Two air pistons work one above the other in a small valve. Pressure under the upper one must not reach the back of the lower one, so a fixed part is needed between them that also houses the upper piston. Heights are from its underside.

- It stands on the end of a steel barrel, a ring from 23.6 to 25.1 mm in diameter.
- The lower piston rises to -0.8 mm. The room above it must vent outward.
- A 5.94 mm rod passes through the middle and moves 0.4 mm.
- Upper piston: 23.4 mm across, underside at 4.2 mm, with a 1.5 mm O-ring on a 20.86 mm root at 6.0 mm. It lifts 0.4 mm.
- The surrounding cap has a 26.2 mm bore and a shoulder at 9.35 mm. The gap inside it is vented.
- Pilot air to 5.5 bar, -10 to 80 °C.
- 3,000 a year.

A cup does both jobs: its floor separates the pistons and its wall is the upper cylinder. I turn it from 6061-T6 bar, with cylinder and rod bore in one chucking.

The cylinder is 23.5 mm, which squeezes the piston's O-ring 12%. With an outside of 25.1 mm the wall is 0.8 mm, and at 5.5 bar it sees only 0.55 × 11.75 / 0.8 = 8 MPa. The mouth has a tapered lead-in for the O-ring.

The floor is 3.6 mm thick and holds a 2 mm groove, 8.5 mm across, for an O-ring on the rod. Air presses the cup down with 223 N, so it needs no fastening. At 9.2 mm high it stops 0.15 mm short of the cap's shoulder, which keeps it in place yet lets air pass.

A notch 2 mm wide and 0.6 mm high, milled in the underside, vents the room below to the gap outside.

The model, in OpenSCAD:

```openscad
// Divider.

$fn = 96;
eps = 0.01;

// broken edges
EDGE = 0.2;
FINE_EDGE = 0.1;
// lead-in for an O-ring: length and change of diameter
LEAD_L = 1;
LEAD_D = 0.6;
GLAND = 1.25;
GROOVE_W = 2;
LAND = 0.8;
DISC_T = GROOVE_W + 2 * LAND;
ROD_BORE = 6;
WALL_D = 25.1;
UPPER_BORE = 23.5;
DIVIDER_H = 9.2;
BLEED_L = 3;
BLEED_H = 0.6;
SLOT_W = 2;
ROD_GROOVE_D = ROD_BORE + 2 * GLAND;

// One diameter with a chamfer at each end, as [diameter, z]; negative chamfers open a bore.
function band(d, low, high, first = EDGE, last = EDGE) = [
    [d - 2 * first, low],
    [d, low + abs(first)],
    [d, high - abs(last)],
    [d - 2 * last, high]
];

function reversed(points) = [for (i = [len(points) - 1 : -1 : 0]) points[i]];

UPPER_CYLINDER = [
    [UPPER_BORE, DISC_T],
    [UPPER_BORE, DIVIDER_H - LEAD_L],
    [UPPER_BORE + LEAD_D, DIVIDER_H]
];
DIVIDER_OUTSIDE = band(WALL_D, 0, DIVIDER_H, FINE_EDGE, FINE_EDGE);

// Revolves the half section between two outlines.
module turned(outside, inside) {
    rotate_extrude()
        polygon([for (p = concat(outside, reversed(inside))) [p[0] / 2, p[1]]]);
}

// Cutter for a square groove in a bore, centred on z.
module groove(outer, z, width = GROOVE_W) {
    translate([0, 0, z - width / 2])
        cylinder(d = outer, h = width);
}

module slot(length, width) {
    hull()
        for (side = [-1, 1])
            translate([side * (length - width) / 2, 0])
                circle(d = width);
}

difference() {
    turned(DIVIDER_OUTSIDE, concat(band(ROD_BORE, 0, DISC_T, -EDGE, -EDGE), UPPER_CYLINDER));
    groove(ROD_GROOVE_D, DISC_T / 2);
    translate([WALL_D / 2, 0, -eps])
        linear_extrude(BLEED_H + eps)
            slot(2 * BLEED_L, SLOT_W);
}
```
